- Fixed plate against which a motor's brake presses its friction disc.
- Friction ring: 46 to 58 mm diameter, 294 N, 2.7 N m.
- Held by three M4 screws on a 68 mm circle at 20, 140 and 260 degrees, each through a spacer 6.35 mm across behind the plate.
- In assembly it passes over the finished rotor, 38.1 mm across, with strong magnets; in use, a hub 30.6 mm over its corners turns inside it.
- From the disc's face to the resin of the winding there are 5.8 mm, for the plate and screw heads 2.2 mm high.
- Lead ducts stand outside radius 29.9 mm, from 66 to 119 degrees. Housing bore: 81 mm.
- 10,000 a year; dry, with brake dust.

Two diameters settle the bore: it must pass a 38.1 mm rotor, yet back a friction ring that starts at 46. I take 44, which gives 2.9 mm all round over the magnets and 1 mm of steel inside the ring. That gap doesn't hold by hand: the magnets pull the steel plate sideways onto the rotor, where it can pinch a finger and score the rotor. So a plastic guide tube, 38.5 mm inside and 43.5 outside, must cover the rotor while the plate passes.

The plate is S235, pierced and blanked from sheet, then ground on both faces so the disc meets it flat. It is 2.5 mm thick. With the screw heads that makes 4.7 of the 5.8 mm, and 1.1 stays free before the resin. Each screw takes 98 N, only 8 mm outside the ring's mean radius, so the bending is slight.

The outside is 78 mm, for steel round the screws and 1.5 mm of clearance in the housing. The holes are 4.5, plain clearance for M4. Over 60 degrees the rim is cut back to radius 29, behind the lead ducts.

The part in FreeCAD (millimetres):

```python
"""Counterplate."""

import math
import FreeCAD as App
import Part
from FreeCAD import Vector

CLEARANCE = {2.5: 2.9, 3: 3.4, 4: 4.5}
BRAKE_D = 78
BRAKE_CIRCLE = 68
BRAKE_SCREW_ANGLES = (20, 140, 260)
RELIEF_R = 29
RELIEF_MIDDLE = 92.5
RELIEF_ANGLE = 60
PLATE_T = 2.5
PLATE_BORE = 44


def polar(r, angle):
    return r * math.cos(math.radians(angle)), r * math.sin(math.radians(angle))


def upright_edges(shape, r):
    """The upright edges at radius r, without the seam on the x axis."""
    edges = []
    for e in shape.Edges:
        c = e.CenterOfMass
        if e.BoundBox.ZLength > PLATE_T - 0.01 and abs(math.hypot(c.x, c.y) - r) < 0.01 and abs(c.y) > 1:
            edges.append(e)
    return edges


BRAKE_SCREWS = [polar(BRAKE_CIRCLE / 2, a) for a in BRAKE_SCREW_ANGLES]


def brake_disc():
    """The plate's outside, with the relief for the lead ducts."""
    relief = Part.makeCylinder(BRAKE_D, PLATE_T, Vector(0, 0, 0), Vector(0, 0, 1), RELIEF_ANGLE)
    relief.rotate(Vector(0, 0, 0), Vector(0, 0, 1), RELIEF_MIDDLE - RELIEF_ANGLE / 2)
    relief = relief.cut(Part.makeCylinder(RELIEF_R, PLATE_T))
    disc = Part.makeCylinder(BRAKE_D / 2, PLATE_T).cut(relief)
    disc = disc.makeFillet(2.5, upright_edges(disc, RELIEF_R))
    return disc.makeFillet(1.4, upright_edges(disc, BRAKE_D / 2))


holes = [Part.makeCylinder(PLATE_BORE / 2, PLATE_T)]
for x, y in BRAKE_SCREWS:
    holes.append(Part.makeCylinder(CLEARANCE[4] / 2, PLATE_T, Vector(x, y, 0)))
plate = brake_disc().cut(holes).removeSplitter()

result = plate
Part.show(result)
```
